- The rear wall of a toy excavator's cab. It is the last piece dropped in, and it keeps the two cab sides parallel and centred over the keel.
- Datum: top of the cab floor on the centre line.
- Cab sides: 3 mm plates centred 15.5 mm left and right. Each has a slit 2.92 mm wide, open at the top, whose bottom is 12 mm above the datum.
- Keel: 3 mm thick, on the centre line, 5 mm high here. It should guide without gripping.
- Water tube: 5 mm outside, centred 8 mm to the right and 4 mm up. It is already in place and closed at both ends.
- Room: 70 mm wide, 37 mm high.
- Load: a child's grip on the cab while lifting 2.1 N.
- Push fit by hand, with no glue and no dedicated tooling. 20,000 a year.

Since the tube cannot be threaded, everything the wall meets has to enter from its lower edge. That makes it a comb: a plate of 50 x 24.5 mm with four openings at the bottom, laser-cut from 3 mm plywood.

Two slits 12 mm deep drop over the cab sides while the wall's upper half enters theirs. Such a cross-halved joint grips only across the sheet, where thickness varies. Each slit therefore has a pair of crush nibs that narrow it to 2.7 mm, 0.3 mm less than the sheet.

The middle slit is 3.2 mm wide and 5.5 mm high. It straddles the keel with 0.2 mm of play and centres the cab. An arch 6 mm wide and 7 mm high clears the tube. Lead-ins at the slits guide the wall on to three plates at once.

The part in build123d (millimetres):

```python
"""Cab wall."""

from build123d import *

SHEET = 3  # set to the measured thickness of each batch
PINCH = 0.08  # light press across a tab, which no joint relies on
SLOT = SHEET - PINCH
NIB_GRIP, NIB_L = 0.3, 2  # a slit grips by two crush nibs, tighter than laser and sheet scatter together
SLIP = 0.2  # where a piece slides to its place
LEAD = 0.5  # lead-in on tabs and slits
SIDE_PLAY = 0.5  # between nested plates
CHEEK_Y = STICK_Y = 8.5
BOOM_Y = STICK_Y + SHEET + SIDE_PLAY
MAST_Y = BOOM_Y + SHEET + SIDE_PLAY
KEEL_TOP = 55.5
FLOOR_Z = 49
FLOOR_TOP = FLOOR_Z + SHEET / 2
WALL_W = 50
WALL_TOP = 75
WALL_R = 2
WALL_LAP_Z = 62.5  # where the slits of wall and mast meet
ARCH_Y, ARCH_W, ARCH_H = 8, 6, 7  # the wall drops over the boom's tube, beside the keel


def slit(depth, width=SLOT, nibs=True):
    """A slit along X from a mouth with lead-ins at the origin, with a crush nib half way along each side."""
    nib = [((depth - NIB_L) / 2, width / 2), (depth / 2, (SHEET - NIB_GRIP) / 2), ((depth + NIB_L) / 2, width / 2)] if nibs else []
    half = [(-SHEET, width / 2 + LEAD), (0, width / 2 + LEAD), (LEAD, width / 2), *nib, (depth, width / 2)]
    with BuildSketch(mode=Mode.PRIVATE) as cut:
        Polygon(*[(x, -y) for x, y in half], *half[::-1], align=None)
    return cut.sketch


with BuildPart() as wall:
    with BuildSketch():
        RectangleRounded(WALL_W, WALL_TOP - FLOOR_TOP, WALL_R, align=(Align.CENTER, Align.MIN))
        with GridLocations(2 * MAST_Y, 0, 2, 1):
            add(slit(WALL_LAP_Z - FLOOR_TOP), rotation=90, mode=Mode.SUBTRACT)
        # The middle slit straddles the keel and keeps the cab centred
        add(slit(KEEL_TOP + SIDE_PLAY - FLOOR_TOP, SHEET + SLIP, nibs=False), rotation=90, mode=Mode.SUBTRACT)
        with Locations((ARCH_Y, 0)):
            SlotOverall(2 * ARCH_H, ARCH_W, rotation=90, mode=Mode.SUBTRACT)
    extrude(amount=SHEET)

result = wall.part
```
